- Short rail that joins a front and a rear leg under a bookcase. 1,000 a year.
- Datum: the legs' outer faces, 239 mm apart, and their tops. The case rests on the rail's upper edge, level with the tops.
- Each leg is 38 mm wide at the top, and its inner face falls back 0.12 mm for every mm down.
- Each leg has a mortise, open at the top and 32 mm deep, 10.2 mm wide. Its mid-plane lies 16 mm inside the base's outer side, and its round end is centred 16 mm from the leg's outer end face. The other rail's tenon comes in there at right angles, mitred at 45°.
- Corner blocks bear on the inner face, 27 mm inside the outer side. Their 3.5 mm screws enter it at mid-height, 75 mm from each leg's outer end face, at 45° towards the leg, and go 16 mm deep.
- At least 100 mm must stay clear above the floor; the legs are 150 mm high.
- A 200 N knock at a foot twists the joint with about 25 Nm.

The joint needs long-grain glue area, so the tenons take the rail's full 32 mm height. They are 10 mm thick and about 20 mm long at mid-height, which gives each some 1,100 mm² on its cheeks. Below the rail, 118 mm stays clear.

The rail is oak, oiled in a teak tint. It is 22 mm thick, centred on the mortises, which puts its inner face where the blocks need it.

The shoulders slant with the legs: 163 mm apart at the top, almost 171 mm at the bottom. Square shoulders would leave a wedge-shaped gap. The tenons' inner corners are cut off by 6 mm at 45°, so they stay over 1 mm from the other rail's tenons and the shoulders can close.

Two pilot holes, 2.5 mm wide and 17 mm deep, follow the screws' slant. They reach only 12 mm into the thickness. The lower edges are broken by 1 mm. The ends are sawn, the tenons cut with a disc cutter, and the holes drilled in a jig.

The model, in CadQuery:

```python
"""End apron. x = 0 is midway between the legs' outer faces, y = 0 the mortises' mid-plane and z = 0 the legs' tops; the inner face looks toward +y."""

from math import sqrt
import cadquery as cq

DEPTH = 245
LEG_H = 150
EASE = 1  # chamfer on the lower edges; the other edges are broken in sanding
BACK_T = 4
BACK_Y = DEPTH - BACK_T
PILOT_D = 2.5
BLOCK_SCREW_L = 30
PILOT_ROOM = 1
BASE_SETBACK = 1  # from the bottom's front and rear edges
LEG_TOP = 38
LEG_FOOT = 20
APRON_H = 32
APRON_T, APRON_SETBACK = 22, 5
TENON = 10
MITRE_GAP = 1  # keeps the tips of two tenons apart, so that their shoulders close
BLOCK_L = 96
BLOCK_SCREW_X = 34
BASE_D = BACK_Y - 2 * BASE_SETBACK
TAPER = (LEG_TOP - LEG_FOOT) / LEG_H
APRON_MID = APRON_SETBACK + APRON_T / 2
APRON_IN = APRON_SETBACK + APRON_T
BLOCK_PILOT_X = APRON_IN + BLOCK_SCREW_X * sqrt(2)  # from a leg's outer face to where a block's screw enters
BLOCK_PILOT = BLOCK_SCREW_L - (BLOCK_L / 2 - BLOCK_SCREW_X) + PILOT_ROOM


def eased_section(w, h):
    """A strip's section, centred across, with the two corners at h = 0 broken."""
    return [(-w / 2 + EASE, 0), (w / 2 - EASE, 0), (w / 2, -EASE), (w / 2, -h), (-w / 2, -h), (-w / 2, -EASE)]


APRON_SECTION = [(y, -APRON_H - z) for y, z in eased_section(APRON_T, APRON_H)]
span = BASE_D
top_x = span / 2 - LEG_TOP
bottom_x = top_x + TAPER * APRON_H

# shoulders follow the taper of the legs
shoulders = (
    cq.Workplane("XZ")
    .polyline([(-top_x, 0), (top_x, 0), (bottom_x, -APRON_H), (-bottom_x, -APRON_H)])
    .close()
    .extrude(APRON_T, both=True)
)

tenons = (  # mitred on the inner side
    cq.Workplane("XY")
    .rect(span - 2 * APRON_MID, TENON)
    .extrude(-APRON_H)
    .edges("|Z and >Y")
    .chamfer(TENON / 2 + MITRE_GAP)
)

rail = (
    cq.Workplane("YZ")
    .polyline(APRON_SECTION)
    .close()
    .extrude(span / 2, both=True)
    .intersect(shoulders)
    .union(tenons)
)

for s in (-1, 1):
    entry = cq.Plane(
        origin=(s * (span / 2 - BLOCK_PILOT_X), APRON_T / 2, -APRON_H / 2),
        xDir=(0, 0, 1),
        normal=(-s, 1, 0),
    )
    rail = rail.cut(cq.Workplane(entry).circle(PILOT_D / 2).extrude(BLOCK_PILOT, both=True))

result = rail
```
